A plunger gauge checks how far a press ram has come down. This bracket rides on the ram and carries the M4 × 60 stud whose head pushes the plunger.

Datum: x from the press axis, y rearward from the ram's rear face, z from the ram's lower edge. The gauge axis is at x −40, y 5, and the stud's head must hang at z 129, adjustable. The ram has two M4 clearance holes at x −24.5, z 64 and 78; the screws come from the front and reach 8.4 mm past its rear face.

There isn't much room. The guide's carriage ends at x −16, the gauge's holder begins at x −33, and a fixed plate stands at y 16. The ram travels 50 mm, 1,200 times an hour, and the plunger pushes back with a few newtons. Any give shows up as a false height. Two a year, dry indoor use.

What the bracket must not do is bend, and it has only 17 mm between carriage and gauge holder. Steel, C45, is three times as stiff as aluminium in that space. It is milled in two set-ups and blackened.

The upright is 13 mm wide, from x −31 to −18, which leaves 2 mm on either side. It is 10 mm deep and so stays 6 mm off the fixed plate. That depth also holds the full 8.4 mm of both M4 screws, in threads that go right through.

From z 149 to 164 an arm reaches left to x −50, over the gauge axis. It is 15 mm high, so the stud has a long thread and stands straight. The stud screws in from below, head down, and is turned to set the height; a nut locks it. The inner corner between arm and upright has a 3.5 mm radius, left by the cutter.

The part in FreeCAD (millimetres):

```python
"""Stop bracket. The origin lies on the press axis, 24 in front of the ram's rear face and 84 below its lower edge: y and z here are the brief's plus 24 and 84."""

import FreeCAD as App
import Part
from FreeCAD import Vector

UP = Vector(0, 0, 1)
FRONT = Vector(0, -1, 0)


def span(sizes):
    return sizes[1] - sizes[0]


def middle(sizes):
    return (sizes[0] + sizes[1]) / 2


# each a pair, low and high
STOP_POST = ((-31, -18), (24, 34), (140, 248))
STOP_ARM = ((-50, -31), (24, 34), (233, 248))
GAUGE_HOLDER_X = (-47, -33)
THREAD = 4


def block(x, y, z):
    return Part.makeBox(span(x), span(y), span(z), Vector(x[0], y[0], z[0]))


def tapped(m, depth, mouth, normal):
    return Part.makeCylinder(m / 2, depth, mouth, -normal)


def make_stop_bracket():
    post_x, post_y, post_z = STOP_POST
    arm_x, arm_y, arm_z = STOP_ARM
    stop = block(*STOP_POST).fuse(block(*STOP_ARM)).removeSplitter()
    corner = Vector(post_x[0], middle(arm_y), arm_z[0])
    stop = stop.makeFillet(3.5, [e for e in stop.Edges if e.CenterOfMass.distanceToPoint(corner) < 0.01])
    holes = [tapped(THREAD, span(post_y), Vector(middle(post_x), post_y[0], z), FRONT) for z in (148, 162)]
    holes.append(tapped(THREAD, span(arm_z), Vector(middle(GAUGE_HOLDER_X), middle(arm_y), arm_z[1]), UP))
    return stop.cut(holes)


result = make_stop_bracket()
Part.show(result)
```
